Under each hull of a bait boat a propeller duct lies in a groove. This piece locates the duct in the groove and carries the after end of the shaft tube; 400 a year.

Datum: shaft axis, z = 0 at the duct's after mouth, z forward, y up, in mm.

- Groove: half round above the axis, radius 22.8. The hull wall can come out 1 mm thicker, so leave room for a bed of sealant.
- Duct: 38 outside to z = 29, then 36.9 to z = 36.
- Grille: from z = 29 forward, 38 outside, 0.5 thick, open over the top 90 degrees. Duct and grille slide off astern. An M3 screw from below at z = 45 holds them to your piece.
- Shaft tube: 8 outside, starting at z = 33.6 behind a 10 mm bush flange.
- The propeller draws its water past your piece and pushes the tube forward with up to 24 N.

Always under water; weed and grit.

An arch, a thin strut and a bored eye in one piece would be awkward to machine, so I print it solid in ASA. Arch, strut and eye all end flat at z = 52, and it stands on that face without supports.

The arch spans 150 degrees, from radius 19.05 to 21.3. That leaves 1.5 mm for sealant, enough for the thicker hull wall. Its after end is rounded in plan and starts at z = 12.

The strut stands in the propeller's inflow, so it is only 3 mm thick and 14 mm long. It starts at z = 38, 2 mm ahead of the duct's end, and passes up through the grille's opening.

The eye is 12 mm across and runs from z = 33.6 to 52, with an 8.2 mm bore for glue. Its bond area is π x 8.2 x 18.4 = 474 mm², so 24 N gives 0.05 MPa.

At the bottom the strut widens to a foot of 8 x 8.5 mm, with a 4 mm hole for a heat-set M3 insert.

The part in build123d (millimetres):

```python
"""Duct saddle. Beds the shroud in the groove. Its strut carries the after end of the shaft tube, up to the bush's flange, and its foot takes a screw of the grille."""

from build123d import *

BOND = 0.1
BEDDING = 1.5
GROOVE_R = 22.8
SHROUD_D = 38
SHROUD_L = 29
GRILLE_T = 0.5
GRILLE_L = 154
SPIGOT_D = SHROUD_D - 2 * GRILLE_T - 0.1
SADDLE_IN, SADDLE_OUT, SADDLE_WRAP = SHROUD_D / 2 + 0.05, GROOVE_R - BEDDING, 150
SADDLE_AT, SADDLE_END, SADDLE_NOSE, SADDLE_EDGE = 12, 52, 21.5, 1.6
STRUT_AT, STRUT_L, STRUT_T, STRUT_EYE, STRUT_FOOT = 38, 14, 3, 12, (8, 9)
GRILLE_END, NOSE_SPIGOT = SHROUD_L + GRILLE_L, 12  # the grille's saddle shuts its front and fills the end of the groove
GUARD_SCREWS = (STRUT_AT + STRUT_L / 2, GRILLE_END - NOSE_SPIGOT / 2)  # grille and shroud slide off astern after two screws
PROP_AT = 26
NUT_H, THRUST_WASHER_T, SEAL_GAP, END_PLAY = 3.2, 0.8, 1.7, 0.1
TUBE_D = 8
BUSH_FLANGE_T = 1
SEAL_AT = PROP_AT + NUT_H + THRUST_WASHER_T
TUBE_AT = SEAL_AT + SEAL_GAP + THRUST_WASHER_T + END_PLAY + BUSH_FLANGE_T
INSERT_D, INSERT_L = 4, 6  # M3 heat-set insert
UP = (Align.CENTER, Align.CENTER, Align.MIN)


def turned(profile):
    """A round piece about z from its (diameter, z) corners."""
    with BuildPart() as piece:
        with BuildSketch(Plane.XZ):
            with BuildLine():
                Polyline([(d / 2, z) for d, z in profile], close=True)
            make_face()
        revolve(axis=Axis.Z)
    return piece.part


def arch(inside, outside, wrap, z0, z1, toward=90):
    """Part of a tube about z, centred on the direction toward."""
    with BuildPart() as piece:
        with BuildSketch(Plane.XZ.rotated((0, 0, toward - wrap / 2))):
            Polygon((inside, z0), (outside, z0), (outside, z1), (inside, z1), align=None)
        revolve(axis=Axis.Z, revolution_arc=wrap)
    return piece.part


GUARD_SEATS = [Pos(0, -SHROUD_D / 2, z) * Rot(90, 0, 0) for z in GUARD_SCREWS]


def tube_way(z0, z1):
    """A glued seat for the shaft tube, with a lead-in at its after end."""
    bore = TUBE_D + 2 * BOND
    return turned([(0, z0), (bore + 1, z0), (bore, z0 + 0.5), (bore, z1), (0, z1)])


with BuildPart() as saddle:
    add(arch(SADDLE_IN, SADDLE_OUT, SADDLE_WRAP, 0, SADDLE_END))
    with BuildSketch(Plane.XZ):  # its after end is round in plan
        with Locations((0, SADDLE_AT + SADDLE_NOSE)):
            Circle(SADDLE_NOSE)
            Rectangle(2 * SADDLE_NOSE, SADDLE_END, align=(Align.CENTER, Align.MIN))
    extrude(amount=-2 * SADDLE_OUT, mode=Mode.INTERSECT)
    fillet([e for e in saddle.faces().sort_by(SortBy.AREA)[-1].edges() if e.geom_type not in (GeomType.LINE, GeomType.CIRCLE)], SADDLE_EDGE)
    with BuildSketch(Plane.XY.offset(STRUT_AT)):
        Rectangle(STRUT_T, SPIGOT_D / 2, align=(Align.CENTER, Align.MAX))
        with Locations((0, -SHROUD_D / 2)):
            RectangleRounded(*STRUT_FOOT, 1, align=(Align.CENTER, Align.MIN))
        Circle(SPIGOT_D / 2, mode=Mode.INTERSECT)
        Rectangle(STRUT_T, SADDLE_IN + 1, align=(Align.CENTER, Align.MIN))
    extrude(amount=STRUT_L)
    with Locations((0, 0, TUBE_AT)):
        Cylinder(STRUT_EYE / 2, SADDLE_END - TUBE_AT, align=UP)
    add(tube_way(TUBE_AT, SADDLE_END), mode=Mode.SUBTRACT)
    with Locations(GUARD_SEATS[0]):
        Hole(INSERT_D / 2, INSERT_L + 1.5)

result = saddle.part
```
